- A zoom lens hangs upright in front of a moving slide plate. Two of these hold it, with their middles 122 mm apart in height.
- Datum: the lens's axis, x = y = 0; z = 0 at the seat's middle height.
- Lens: 40 mm plain barrel. At the upper place only 18 mm of it remains above the middle.
- Slide plate: its flat face is at y = 62, 12 mm thick, and at the lower place 80 mm wide. Screws can come through it from behind.
- A cap closes round the front half of the barrel and is drawn toward the seat by an M4 screw on each side, at x = ±27.
- Load: lens, camera, light and auxiliary lens together weigh about 20 N.
- The lens must stay square to the table within microns of sideways shift.
- 300 a year.

The seat bridges 62 mm from slide to lens axis, and stiffness counts more than strength. So it is a solid block of 6061 aluminium, 68 mm wide and 20 mm high, milled from flat bar. Behind the barrel 42 mm of metal remains.

The front face stops 0.5 mm short of the lens's axis. With the cap doing the same, a 1 mm gap stays open, so the M4 screws squeeze the barrel and not the two faces.

Two M5 screws from behind the slide, at x = ±20, draw the block flat onto it and leave the front free for the cap's screws.

The 20 N at 62 mm make 1.24 N m. Shared between seats 122 mm apart, that is a push or pull of about 10 N on each. At 20 mm high, the block stays within the plain barrel at the upper place.

The part in CadQuery (millimetres):

```python
"""Lens seat."""

import math
import cadquery as cq

BACK = 1
FRONT = -1
SIDES = (-1, 1)
AXIS_Y = -120
PITCH = {2: 0.4, 3: 0.5, 4: 0.7, 5: 0.8, 6: 1, 8: 1.25, 10: 1.5, 16: 2, 20: 2.5}
DRILL_POINT = 140
SLIDE_Y = (-58, -46)
LENS_D = 40
CLAMP_H = 20
CLAMP_HALF = 34
CLAMP_GAP = 1


def tapped(way, d, length, grip):
    """A drilled hole that ends in the drill's point."""
    depth = math.ceil(length - grip + 1.5 * PITCH[d])
    drilled = depth + 2 * PITCH[d]
    r = (d - PITCH[d]) / 2
    tip = drilled + r / math.tan(math.radians(DRILL_POINT / 2))
    return (
        cq.Workplane("XY")
        .polyline([
            (0, 0),
            (d / 2, 0),
            (d / 2, way * depth),
            (r, way * depth),
            (r, way * drilled),
            (0, way * tip),
        ])
        .close()
        .revolve(360, (0, 0), (0, 1))
    )


y0 = CLAMP_GAP / 2
y1 = SLIDE_Y[0] - AXIS_Y

clamp_seat_hole = tapped(FRONT, 5, 16, 6.5)
clamp_hole = tapped(BACK, 4, 20, 12)

part = (
    cq.Workplane("XY", origin=(0, y0, 0))
    .box(2 * CLAMP_HALF, y1 - y0, CLAMP_H, centered=(True, False, True))
    .cut(cq.Workplane("XY").circle(LENS_D / 2).extrude(CLAMP_H, both=True))
)
for side in SIDES:
    part = part.cut(clamp_seat_hole.translate((side * 20, y1, 0)))
    part = part.cut(clamp_hole.translate((side * 27, y0, 0)))

result = part
```
